- Joins the two side beams of a robot's upper arm into one stiff member. Only the right beam is driven, at up to 0.18 N m, and the left one must follow.
- Datum: the shoulder axis, x along the arm, y to the left from midway between the beams.
- Beams: inner faces at y = ±9.75, thickness 2.9 to 3.1 mm. Slots 3.2 mm wide take tabs from x = 23 to 28.5 and 62 to 69.5 on the right, and from 9 to 17 and 62 to 69.5 on the left.
- M3 × 12 screws come through the right beam at x = 36 and the left one at x = 48.
- Forearms sweep close over both beams' outer faces, so nothing may stand out there near the tabs.
- A servo horn lies on the right beam's inner face out to x = 15; its screw points stand 3 mm off that face.
- 2,000 a year; learners assemble it.

Tabs carry the drive from beam to beam, and two screws keep them home. The web is 3 mm acrylic, laser cut, 60.5 mm long and 19.5 mm wide.

The tabs are 2.7 mm long, not 3. In the thinnest beam, 2.9 mm, they still end 0.2 mm below the face that the forearms pass over.

Each screw runs into a captive nut in a T-slot 10 mm deep. Two such slots opposite each other would meet, since the web is only 19.5 mm wide. With the screws 12 mm apart along the arm, the slots pass clear.

At the shoulder the right edge is cut back by 3.6 mm as far as x = 17. That clears the horn's tip by 2 mm and its screw points by 0.6 mm.

Two windows, 3.5 × 8.5 mm, lie on the centre line at x = 24.5 and 58.5.

The part in build123d (millimetres):

```python
"""Web, drawn flat from z = 0 to its thickness; the shoulder axis runs through mid-thickness, at z = 1.5."""

from build123d import *

SHEET = 3
PLAY = 0.2  # round a tab or a nut
SLOT, SLOT_R = SHEET + PLAY, 0.25  # the nut pocket's corners are round, so that they start no crack; the other cuts' are square
TAB_CHAMFER = 0.6  # leads a tab into its slot
NUT_AF, NUT_H = 5.5, 2.4  # ISO 4032 M3
NUT_SEAT = 4  # from a plate's end to its captive nut
NUT_SLOT_L = 10
DRIVEN_Z = 9.4  # near face of the driven plate
SIDE_Y = 26.9  # outer faces of the turret that carries the arm, from the turret's middle
BEAM_GAP = 0.3  # on each side of the left beam's hub; the sheet's scatter closes it by 0.15 at most
FORK_GAP = 0.1  # on each side of the push rod, between crank and stay
WEB_FROM, WEB_TO = 9, 69.5
RIGHT_TABS, LEFT_TABS = [(23, 28.5), (62, WEB_TO)], [(WEB_FROM, 17), (62, WEB_TO)]
WEB_TAB_L = SHEET - 0.3  # ends under the face of the thinnest beam, because the forearms sweep over it
RIGHT_WEB_SCREW, LEFT_WEB_SCREW = 36, 48
WEB_WINDOW, WEB_WINDOWS_X = (3.5, 8.5), (24.5, 58.5)
WEB_RELIEF = (17, 3.6)  # clears the horn and its screw
DRIVEN_Y = SIDE_Y - DRIVEN_Z
CRANK_Y = DRIVEN_Y - SHEET
ROD_Y = CRANK_Y - FORK_GAP - SHEET
STAY_Y = ROD_Y - FORK_GAP - SHEET
LEFT_BEAM_Y = STAY_Y - BEAM_GAP - SHEET
RIGHT_BEAM_Y = -DRIVEN_Y
WEB_W = LEFT_BEAM_Y - RIGHT_BEAM_Y - SHEET


def windows(length, width, *points):
    with Locations(*points):
        Rectangle(length, width, mode=Mode.SUBTRACT)


def tab(x, y, heading, width, length=SHEET):
    """A tab that stands out from the edge at (x, y)."""
    half = [(0, width / 2), (length - TAB_CHAMFER, width / 2), (length, width / 2 - TAB_CHAMFER)]
    with Locations(Location((x, y), heading)):
        Polygon(*[(u, -v) for u, v in half], *half[::-1], align=None)


def nut_slot(x, y, heading):
    """A T-slot for an M3 screw and its captive nut, running in from the edge at (x, y)."""
    with Locations(Location((x, y), heading)):
        windows(NUT_SLOT_L, SLOT, (NUT_SLOT_L / 2, 0))
        with Locations((NUT_SEAT + (NUT_H + PLAY) / 2, 0)):
            RectangleRounded(NUT_H + PLAY, NUT_AF + PLAY, SLOT_R, mode=Mode.SUBTRACT)


with BuildPart() as plate:
    with BuildSketch():
        with Locations(((WEB_FROM + WEB_TO) / 2, 0)):
            Rectangle(WEB_TO - WEB_FROM, WEB_W)
        for side, tabs in ((-1, RIGHT_TABS), (1, LEFT_TABS)):
            for a, b in tabs:
                tab((a + b) / 2, side * WEB_W / 2, side * 90, b - a, WEB_TAB_L)
        windows(2 * WEB_RELIEF[0], 2 * WEB_RELIEF[1], (0, -WEB_W / 2))
        windows(*WEB_WINDOW, *[(x, 0) for x in WEB_WINDOWS_X])
        nut_slot(RIGHT_WEB_SCREW, -WEB_W / 2, 90)
        nut_slot(LEFT_WEB_SCREW, WEB_W / 2, -90)
    extrude(amount=SHEET)

result = plate.part
```
